A drone's motor pod sits at the end of a hollow arm, and the cables run inside. Design the tube between the plug-in spigot and the pod. Datum: the tube's inner end face.

- Spigot: its flange meets the datum face, and its tail reaches 30 into the tube. The tail will be turned to leave a 0.1 gap in your bore, for adhesive. One 3.2 blind rivet at 23, underneath.
- Pod: a seat of 38.2 bore from 340 to a stop at 367, bonded too. Two 3.2 rivets at 353, left and right.
- A collar of 38.4 bore slides on over the inner end. It holds a rubber ring of 37.5 inside diameter that drags on the tube.
- Load: 75 N upward, 414 from the datum.
- Flown in rain and knocked in transport; every gram counts.
- 1,200 a year.

The seat and the collar fix the outside at 38 and the pod's stop fixes the length at 367, so the wall is the real choice.

At 0.8 the section modulus is 852 mm³. The moment at the inner end is 75 x 0.414 = 31 N m, which gives 36 MPa, and roughly three times that beside the lower rivet hole. In 7075-T6 this leaves a margin of more than four for knocks. The tube bends about 1.5 mm at the motor and weighs under 100 g.

Drawn tube comes to size, so it is only sawn. The inner end gets a cone 1.2 long at 18 degrees on the lathe; without it the sawn edge would cut the collar's rubber ring. One jig drills the 3.3 rivet holes at both ends, which keeps pod and spigot square to each other. The tube is then anodised and painted, with the bore plugged and the outside masked from 340 to the outer end: adhesive on paint holds no better than the paint does, and the paint would take up the 0.1 gap.

The part in OpenSCAD (millimetres):

```openscad
// Arm tube, standing on its inner end face; +X is its underside.

$fn = 96;

MOUTH = 359;
FLANGE_T = 4;
SEAL_LEAD_L = 1.2;
SEAL_LEAD_ANGLE = 18;
SEAL_LEAD = SEAL_LEAD_L * tan(SEAL_LEAD_ANGLE);
TUBE_D = 38;
TUBE_END = 730;
TUBE_WALL = 0.8;
TUBE_STATION = MOUTH + FLANGE_T;
RIVET_HOLE = 3.3;
RIVET_HOLE_DEPTH = 5;
SPIGOT_RIVET_STATION = 386;
POD_RIVET_STATION = 716;
NECK_D = 42.4;
eps = 0.01;

// Places on a round piece's side that face outward.
module radial(radius, z, angles) {
    for (a = angles)
        rotate([0, 0, a])
            translate([radius, 0, z])
                rotate([0, 90, 0])
                    children();
}

module rivet_hole() {
    translate([0, 0, -RIVET_HOLE_DEPTH])
        cylinder(d = RIVET_HOLE, h = RIVET_HOLE_DEPTH + eps);
}

TUBE_NOSE = [[TUBE_D / 2 - SEAL_LEAD, 0], [TUBE_D / 2, SEAL_LEAD_L]];  // leads the collar ring on

module tube() {
    length = TUBE_END - TUBE_STATION;
    bore_r = TUBE_D / 2 - TUBE_WALL;

    difference() {
        rotate_extrude()
            polygon(concat(
                [[bore_r, 0]],
                TUBE_NOSE,
                [[TUBE_D / 2, length], [bore_r, length]]
            ));
        radial(TUBE_D / 2, SPIGOT_RIVET_STATION - TUBE_STATION, [0])
            rivet_hole();
        radial(NECK_D / 2, POD_RIVET_STATION - TUBE_STATION, [90, 270])
            rivet_hole();
    }
}

tube();
```
